Twelve pouch cells stand in a row in a drone's battery and are wired in series. Each link joins the plus tab of one cell to the minus tab of the next.

- Tabs: their tops are level, 26 mm long and 4 mm wide, and 13 mm apart between centres, across their length.
- Links alternate between two rows. In a row they follow every 26 mm; the rows' centre lines are 44 mm apart. Neighbours differ by up to two cells' voltage and must never touch.
- Current: 124 A steady, 355 A for some seconds.
- Joined ultrasonically to the tabs; a thin sensing wire is soldered on top.
- Sealed inside the pack, with vibration from the rotors.
- Number: 44,000 a year.

Copper keeps the loss small, and takes both the ultrasonic weld and the solder. The link is a plain rectangle, 30 x 18 x 1 mm with 2 mm corners, blanked from strip and tumbled so that no burr can cut a pouch.

Two tabs together span 13 + 4 = 17 mm, so 18 mm covers both. That leaves 8 mm to the next link in the row. The 30 mm length covers the 26 mm tabs with 2 mm to spare at each end, and keeps 14 mm between the rows.

Current crosses the short way, through 30 x 1 = 30 mm², which is 4.1 A/mm² steady. From tab to tab the link has about 7.5 microohms: 0.12 W at 124 A and 0.9 W at 355 A. A thicker link would save almost nothing and need more energy to weld.

The part in build123d (millimetres):

```python
"""Cell link."""

from build123d import *

LINK_L = 30
LINK_W = 18
LINK_T = 1


def rectangle(length, width, radius=0, x=0, y=0):
    return [(x + i * length / 2, y + j * width / 2, radius) for i, j in ((-1, -1), (1, -1), (1, 1), (-1, 1))]


def outline(corners, plane=Plane.XY, inset=0, holes=()):
    """A sketch through corners (x, y) or (x, y, radius), less round holes (x, y, d)."""
    points = [corner[:2] for corner in corners]
    clockwise = sum(p[0] * q[1] - q[0] * p[1] for p, q in zip(points, points[1:] + points[:1])) < 0
    with BuildSketch(plane) as sketch:
        with BuildLine():
            Polyline(points[::-1] if clockwise else points, close=True)
        make_face()
        for x, y, *radius in corners:
            if any(radius):
                fillet(sketch.vertices().sort_by_distance((x, y, 0))[0], radius[0])
        if inset:
            offset(amount=-inset, kind=Kind.INTERSECTION)
        for x, y, d in holes:
            with Locations((x, y)):
                Circle(d / 2, mode=Mode.SUBTRACT)
    return sketch.sketch


def prism(corners, root, tip, draft=0, inset=0, mode=Mode.ADD):
    """An upright extrusion that narrows from root to tip by its draft."""
    extrude(outline(corners, Plane.XY.offset(root), inset), tip - root, taper=draft, mode=mode)


with BuildPart() as link:
    prism(rectangle(LINK_L, LINK_W, 2), 0, LINK_T)

result = link.part
```
